A small robot's drive wheel hangs on a swinging link, and this part is the link's hinge. Each robot has two, so 3,000 are needed a year.

- The fixed hanger has two ears, 2.5 mm thick, with outer faces 56.4 mm apart and reamed 8 mm holes in line.
- Between the ears the link turns on two flanged plastic bushes of 8 mm bore.
- The link swings 5.5 degrees, over and over, without grease.
- Each ear loads the hinge crosswise with up to 400 N, from spring, weight, drive and side pushes on the wheel.
- It goes in from the wheel side, must not work its way out, and must come out again with hand tools.
- Indoor air, dry.

The bushes and ears fix the diameter at 8 mm, and strength does not ask for more: 400 N over 49.6 mm² is 8 N/mm² in shear. Bending weighs more: from the middle of an ear to the middle of its bush is 4.2 mm, and 1,680 N mm on a section modulus of 49.3 mm³ is 34 N/mm², where the steel yields at about 190. The shank is 7.95 mm, which slides in by hand and turns freely in the bushes.

It is turned from stainless steel 303, which cuts cleanly and needs no plating that would wear off in the bushes.

A head of 12 x 2 mm stops it at the outer ear. The shank is 56.9 mm long, 0.5 mm more than the ears span, because the hanger is folded from sheet, and its span comes out up to about 0.3 mm wider or narrower. With only 0.1 mm to spare, an ear span of 56.7 mm would cover 0.2 mm of the groove, and the retaining clip, 0.7 mm thick, would not go in. On the narrowest hanger, 56.1 mm, the pin has 0.9 mm of end play, which does no harm: the ears place the link, not the pin. The clip is a standard E-clip in a groove of 6 mm diameter and 0.8 mm width. At this length of shank the groove lies outside the ear, so its thin section carries no cross load. Its edges stay sharp to hold the clip, and a 2 mm land follows it. The tip has a 0.5 mm chamfer to find the second ear.

The model, in CadQuery:

```python
"""Pivot pin."""

import cadquery as cq

PLATE = 2.5
LINK_HALF = 24.5
BUSH, BUSH_PLAY = (8, 10, 5.5, 15, 1), 0.2  # bore, outside, length, flange, its thickness
HANGER_HALF = LINK_HALF + BUSH[4] + BUSH_PLAY + PLATE
PIVOT_PIN = ((12, 2), (7.95, 2 * HANGER_HALF + 0.5), (6, 0.8), (7.95, 2))  # turned pieces are rows of (diameter, length); the shank allows for a wide hanger

edge = 0.5
head, shank, groove, tip = PIVOT_PIN

# A lead-in on each corner that stands out. Grooves stay sharp.
result = (
    cq.Workplane("XY")
    .circle(head[0] / 2)
    .extrude(head[1])
    .edges("%CIRCLE")
    .chamfer(edge)
    .faces(">Z")
    .workplane()
    .circle(shank[0] / 2)
    .extrude(shank[1])
    .faces(">Z")
    .workplane()
    .circle(groove[0] / 2)
    .extrude(groove[1])
    .faces(">Z")
    .workplane()
    .circle(tip[0] / 2)
    .extrude(tip[1])
    .faces(">Z")
    .edges()
    .chamfer(edge)
)
```
